Requirements for an action button on the side of a game controller, pressed by a finger. Heights are from the circuit board's face, positions from the button's centre, in mm.
- The window in the housing is oval, 23.1 x 14.3 at the outer face, which is 14.5 high. Its guide tube ends 6.1 above the board and widens inward by 0.6° a side.
- A rubber dome on the board, 5.5 across its top and 5.3 high when free, pushes the button out. It is to be held at 4.9 and makes contact after 0.8 more.
- The dome may not take hard presses: 80 N, perhaps off centre.
- The board is 1.6 thick, with 2.2 holes at (2.5, 6.5) and (-2.5, -6.5). Behind each hole, 3 is free.
- In assembly the button must stand on the board by itself while the housing closes over it.
- 600,000 a year.

A hard press has to bypass the rubber, and the button has to stand up before its guide arrives. Two legs do both. Each ends in a shoulder of 4.4 x 1.6 that is 1.5 above the board at rest, and in a 1.5 pin that runs in a board hole and ends flush with the far side at rest, 1.5 beyond it at the stop. Around the holes the two shoulders bear on about 7.7 mm², so 80 N gives 10 MPa; if one leg takes it all, 21 MPa.

The cap is injection moulded in ABS, 22.6 x 13.8 at the top, with 0.25 a side in the window. It stands 1.6 proud, so it is still just proud at the stop. Its walls are about 1.5. A 1.2 flange catches behind the guide tube and hides the gate.

The hollow is 10.8 wide and would swallow the 5.5 dome, so a cross of 1.3 ribs gives the dome a foot to push on.

The part in FreeCAD (millimetres):

```python
"""Side button. Two legs, on one diagonal, set it on the board and end its stroke.

z = 0 is the button's foot, 4.9 above the board's face at rest; SIDE_TOP and KEY_Z are heights from the middle of the board's thickness.
"""

from math import radians, tan
import FreeCAD as App
import Part
from FreeCAD import Vector

RIB = 1.3
CAP_WALL = 1.5
RIB_DRAFT = tan(radians(0.6))
PLAY = 0.1
BOARD = 1.6  # ordered to 0.1 either way
DOME_HIGH = 5.3
PRELOAD = 0.4
FLANGE = 1.2
KEY_FOOT = DOME_HIGH - PRELOAD
KEY_Z = BOARD / 2 + KEY_FOOT
SIDE_KEY = (22.6, 13.8)
SIDE_TOP = 16.9
SIDE_LEGS, LEG_WIDE, SIDE_STOP = [(2.5, 6.5), (-2.5, -6.5)], 4.4, 1.5  # the legs' pins run in the board, and their shoulders land on it after 1.5


def rectangle(length, width, z, at):
    x, y = length / 2, width / 2
    corners = [(-x, -y), (x, -y), (x, y), (-x, y), (-x, -y)]
    return Part.makePolygon([Vector(at[0] + u, at[1] + v, z) for u, v in corners])


def slot(length, width, z):
    r = width / 2
    c = length / 2 - r
    return Part.Wire([
        Part.LineSegment(Vector(-c, -r, z), Vector(c, -r, z)).toShape(),
        Part.Arc(Vector(c, -r, z), Vector(c + r, 0, z), Vector(c, r, z)).toShape(),
        Part.LineSegment(Vector(c, r, z), Vector(-c, r, z)).toShape(),
        Part.Arc(Vector(-c, r, z), Vector(-c - r, 0, z), Vector(-c, -r, z)).toShape(),
    ])


def prism(size, tip, root, at=(0, 0)):
    """A rib: it has the outline at height tip, and widens with its draft toward root."""
    more = 2 * abs(root - tip) * RIB_DRAFT
    return Part.makeLoft([
        rectangle(size[0], size[1], tip, at),
        rectangle(size[0] + more, size[1] + more, root, at),
    ], True, True)


def round_prism(size, tip, root):
    """A cap, flange or hollow with round ends, likewise."""
    more = 2 * abs(root - tip) * RIB_DRAFT
    return Part.makeLoft([
        slot(size[0], size[1], tip),
        slot(size[0] + more, size[1] + more, root),
    ], True, True)


def pin(at, d, tip, root, lead, long):
    """A post whose end tapers by lead a side over long."""
    knee = tip + long
    end = Part.makeCone(d / 2 - lead, d / 2, long, Vector(*at, tip))
    post = Part.makeCone(d / 2, d / 2 + (root - knee) * RIB_DRAFT, root - knee, Vector(*at, knee))
    return end.fuse(post)


def button(size, high, edge, flange):
    """A hollow cap on a flange; its foot, at z = 0, stands on a dome, by a cross of ribs from wall to wall."""
    hollow = [v - 2 * CAP_WALL for v in size]
    body = round_prism(size, high, 0)
    rim = [e for e in body.Edges if e.BoundBox.ZMin > high - 0.01]
    return (
        body.makeFillet(edge, rim)
        .fuse(round_prism(flange, FLANGE, 0))
        .cut(round_prism(hollow, high - CAP_WALL - 0.2, -1))
        .fuse(prism((size[0] - CAP_WALL, RIB), 0, high - 1))
        .fuse(prism((RIB, size[1] - CAP_WALL), 0, high - 1))
    )


cap = button(SIDE_KEY, SIDE_TOP - KEY_Z, 1.6, [v + 2 * FLANGE for v in SIDE_KEY])
for at in SIDE_LEGS:
    cap = cap.fuse(prism((LEG_WIDE, CAP_WALL + PLAY), SIDE_STOP - KEY_FOOT, FLANGE / 2, at))
    cap = cap.fuse(pin(at, CAP_WALL, -KEY_FOOT - BOARD, SIDE_STOP - KEY_FOOT, 0.3, 0.6))

result = cap.removeSplitter()
Part.show(result)
```
